The saw's control box rides on the end of the bridge. It needs a base that also closes its open underside. Sixty a year.

Take the rail's middle as x = 0, outwards positive, and the beam's middle as y = 0, forwards negative.

- Box: 490 x 150 mm in plan, about 25 kg. Its centre is at x 154, y −264, and its long side is turned 77° clockwise from the x axis so that the panel faces the operator.
- Support: a flat steel lid 10 mm thick, from x −95 to +95, with a side wall flush with it out to x 110. It runs forward to y −550. At x −95 another wall rises above the lid.

Someone may lean on the box's outer corner with 500 N. It must come off for service without opening the box.

Most of the box hangs outside its support, so the base has two parts in one outline: a 490 x 150 mm floor under the box, and a 190 x 310 mm tongue on the lid. Laser cutting makes the odd angle free, and the box's shell is welded on top of the floor.

The tongue's edge is at x −85, 10 mm clear of the rising wall. Four M8 screws hold it, all outside the box's outline, so the box comes off closed.

The plate is 6 mm S235. At the support's edge, x 110, the box's weight and the 500 N give 245 x 44 + 500 x 172 = 97 N m. The floor is about 380 mm wide there, so the bare plate sees 42 MPa, and the welded shell stiffens it further. The worst place is where the tongue leaves the box's front, as the shell doesn't reach across it. About that line the loads give 245 x 75 + 500 x 150 = 93 N m, over a joint 257 mm long: 61 MPa on average, about a quarter of the steel's 235 MPa yield.

The model, in CadQuery:

```python
"""Box foot. The origin is the box's centre, on the lid's top face, with x along the box's long side. BOX_SCREWS are measured from the rail's and the beam's middles, which lie at RAIL_X and BRIDGE_Y."""

import cadquery as cq

CLEARANCE = {3: 3.4, 4: 4.5, 5: 5.5, 6: 6.6, 8: 9, 10: 11, 12: 13.5, 16: 17.5, 20: 22}
RAIL_X = 2450
BRIDGE_Y = -300
SADDLE_TOP = 1770
BOX = (490, 150, 370)
BOX_FOOT_T = 6
BOX_AT = (2604, -564)
BOX_TURN = -77
BOX_SCREWS = [(-60, -420), (-60, -300), (-60, -180), (10, -420)]

BOX_PLACE = cq.Location((*BOX_AT, SADDLE_TOP), (0, 0, 1), BOX_TURN)

saddle = cq.Plane(BOX_PLACE.inverse * cq.Location((RAIL_X, BRIDGE_Y, SADDLE_TOP)))

plate = cq.Workplane("XY").rect(BOX[0], BOX[1]).extrude(BOX_FOOT_T).edges("|Z").fillet(4)
tongue = (
    cq.Workplane(saddle)
    .center(10, -290)
    .rect(190, 310)
    .extrude(BOX_FOOT_T)
    .edges("|Z")
    .fillet(12)
)
holes = (
    cq.Workplane(saddle)
    .pushPoints(BOX_SCREWS)
    .circle(CLEARANCE[8] / 2)
    .extrude(BOX_FOOT_T)
)

result = plate.union(tongue).cut(holes)
```
